In a servo motor's spring-applied brake this piece carries the friction lining and passes 31 Nm to the rotor, while it slides by up to 0.32 mm each time the brake opens. It rides on a steel hub with 24 external teeth of module 1.5, 20 degrees, 39 mm over the tips and 20 mm long, each tooth thinned by 0.06 mm. The lining is moulded on afterwards, covers 80 to 110 mm diameter on both faces and measures 8.68 mm over all; the assembly spins at up to 4,500 rpm and should add little inertia. 2,500 a year.

Low inertia points to aluminium: in 6061-T6 the disc weighs about 0.1 kg, a third of a steel one. The spline allows it. At 31 Nm the teeth share 1,720 N on an 18 mm radius; if only a quarter of them bear, the pressure is about 25 MPa.

The blank is flat, so it is cut by laser from 4.76 mm sheet, which leaves 1.96 mm of lining on each face. The spline is broached afterwards, because the sliding flanks need a smooth cut. Its teeth are thinned by 0.06 mm like the hub's, so the disc floats freely.

The outside is 106 mm, 2 mm inside the lining's edge, so that the compound can close round the rim. Eight 7 mm holes on a 92 mm circle, near the middle of the friction ring, let it flow through and lock. Torque then doesn't depend on adhesion alone.

The model, in build123d:

```python
"""Brake disc."""

import math
from build123d import *

def polar(r, angle):
    return r * math.cos(math.radians(angle)), r * math.sin(math.radians(angle))


def circle_of(r, count, start=0):
    return [polar(r, start + 360 * k / count) for k in range(count)]


DISC_D = 106
DISC_T = 4.76
DISC_HOLES = circle_of(46, 8)
DISC_HOLE_D = 7
SPLINE_MODULE, SPLINE_TEETH, SPLINE_THINNING = 1.5, 24, 0.06


def flank(module, teeth, thinning, r0, r1, count=6):
    """Points (radius, angle from the tooth's middle) on a 20 degree involute from r0 out to r1."""
    pitch = module * teeth / 2
    base = pitch * math.cos(math.radians(20))
    unrolled = lambda r: math.sqrt(max((r / base) ** 2 - 1, 0))
    half = lambda t: math.degrees((math.pi * module / 2 - thinning) / 2 / pitch + unrolled(pitch) - math.atan(unrolled(pitch)) - t + math.atan(t))
    t0, t1 = max(unrolled(r0), 0.06), unrolled(r1)
    return [(base * math.hypot(1, t), half(t)) for t in (t0 + (t1 - t0) * k / (count - 1) for k in range(count))]


def toothed(module, teeth, thinning, addendum=1.0, dedendum=1.25):
    """A gear's outline with a tooth on +x. With addendum and dedendum swapped it is the hole of an inner gear."""
    root, tip, step = module * (teeth / 2 - dedendum), module * (teeth / 2 + addendum), 360 / teeth
    side = flank(module, teeth, thinning, root, tip)
    with BuildSketch() as sketch:
        with BuildLine():
            for a in (k * step for k in range(teeth)):
                for way in (-1, 1):
                    Spline(*[polar(r, a + way * half) for r, half in side])
                    if side[0][0] > root + 0.01:
                        Line(polar(root, a + way * side[0][1]), polar(side[0][0], a + way * side[0][1]))
                ThreePointArc(polar(tip, a - side[-1][1]), polar(tip, a), polar(tip, a + side[-1][1]))
                ThreePointArc(polar(root, a + side[0][1]), polar(root, a + step / 2), polar(root, a + step - side[0][1]))
        make_face()
    return sketch.sketch


def disc_section():
    with BuildSketch() as sketch:
        Circle(DISC_D / 2)
        with Locations(*DISC_HOLES):
            Circle(DISC_HOLE_D / 2, mode=Mode.SUBTRACT)
    return sketch.sketch


with BuildPart() as part:
    extrude(disc_section(), DISC_T)
    extrude(toothed(SPLINE_MODULE, SPLINE_TEETH, -SPLINE_THINNING, 1.1, 0.6), DISC_T, mode=Mode.SUBTRACT)

result = part.part
```
